- Pulls the left and right swing arms of an axle lightly together, so that their pivots don't rattle. A few newtons are enough.
- The arms rock about parallel axes 60 mm apart, 20 degrees either way, together or in opposition.
- Each arm is a barrel, 32 mm outside and 26 inside. The sides that face each other have a slot, 2.8 mm wide and 5.2 high, at axis height. Inside, a small groove runs along the barrel from the slot.
- The gap between the barrels is 28 mm. Toward the middle of the barrels' length 15 mm are free; motor leads pass beyond that.
- It is fitted by hand from below while the barrels are open.
- Wet grass; 4,000 a year.

In opposite swings one slot rises and the other falls, and the anchor points move 2.6 mm apart. A straight wire would yield, and a coil spring along that line would have to fit in 28 mm with its hooks. I bend a loop into the wire's middle, where the stretch becomes bending.

The wire is 1 mm spring steel, nickel-plated against the wet. Two turns of 6.5 mm radius stand to one side of the line of pull. The hooks bear on the slots' edges, 1.5 mm beyond the straight legs, so the far side of the loop is 14.5 mm from that line. The loop pulls about 206,000 x 0.049 / (12.6 x 6.5 x (8^2 + 6.5^2 / 2)) = 1.45 N for each mm of stretch at the start. It soon stiffens, because the stretch draws the loop toward the line of pull. At full opposite swing the spring is 1.5 + 2.6 = 4.1 mm longer than when free. The loop has then wound up by 22 degrees, or 0.38 radians, and its middle is 4.9 mm from the line instead of 8. It pulls 206,000 x 0.049 x 0.38 / (12.6 x 6.5 x 4.9) = 9.6 N, which gives 9.6 x (4.9 + 6.5) = 109 N mm at its far side, or 32 x 109 / 3.14 = 1,110 MPa. That is a little over half the strength of such wire, and I take it as the limit.

The free ends reach 16.25 mm either way, 0.75 mm short of the barrels' inner faces, and turn through 1.5 mm bends into 2.5 mm tails. These lie in the grooves and roll there as the arms rock. A wire bender makes the whole part in one run.

The grooves of level barrels are 34 mm apart. Hooks made to that distance would pull nothing there, and the pivots could rattle. So the free hooks stand 32.5 mm apart, and fitting the spring stretches it by 1.5 mm. That winds the loop up by 8 degrees, or 0.14 radians, and brings its middle to 6.9 mm from the line of pull, which gives 206,000 x 0.049 x 0.14 / (12.6 x 6.5 x 6.9) = 2.5 N of preload.

The model, in CadQuery:

```python
"""Loop spring."""

import math
import cadquery as cq

PIVOT_Y = 30
BARREL_D = 32
HOUSING_WALL = 3
BARREL_BORE = BARREL_D / 2 - HOUSING_WALL  # radius
LOOP_WIRE = 1
LOOP_R = 6.5
LOOP_TURNS = 2
LOOP_PITCH = 1.1
LOOP_SHIFT = 4
LOOP_STRETCH = 0.75  # at each hook, between level barrels: the preload
LOOP_REACH = PIVOT_Y - BARREL_BORE - LOOP_STRETCH  # of the free spring
LOOP_HOOK = (1.5, 2.5)  # radius, tail


def polar(r, degrees):
    return r * math.cos(math.radians(degrees)), r * math.sin(math.radians(degrees))


def loop_path():
    """From a hook at -y through the loop to a hook at +y; both tails point to +x."""
    (r, tail), steps, high = LOOP_HOOK, 24 * LOOP_TURNS, LOOP_TURNS * LOOP_PITCH / 2
    loop = [
        cq.Vector(*polar(LOOP_R, 15 * k), high * (2 * k / steps - 1)) + cq.Vector(-LOOP_R, LOOP_SHIFT, 0)
        for k in range(steps + 1)
    ]
    hooks = []
    for side, start in ((-1, loop[0]), (1, loop[-1])):
        bend = [
            cq.Vector(r - x, side * (LOOP_REACH - r + y), side * high)
            for x, y in (polar(r, a) for a in (0, 45, 90))
        ]
        points = [start, *bend, cq.Vector(r + tail, side * LOOP_REACH, side * high)]
        a, b, c, d, e = points[::side]
        hooks.append([cq.Edge.makeLine(a, b), cq.Edge.makeThreePointArc(b, c, d), cq.Edge.makeLine(d, e)])
    coil = cq.Edge.makeSpline(loop, tangents=[cq.Vector(0, 1, 0), cq.Vector(0, 1, 0)], scale=False)
    return cq.Wire.assembleEdges([*hooks[0], coil, *hooks[1]])


path = loop_path()
d = LOOP_WIRE

result = (
    cq.Workplane(cq.Plane(origin=path.startPoint(), normal=path.tangentAt(0)))
    .circle(d / 2)
    .sweep(path, transition="transformed")
)
```
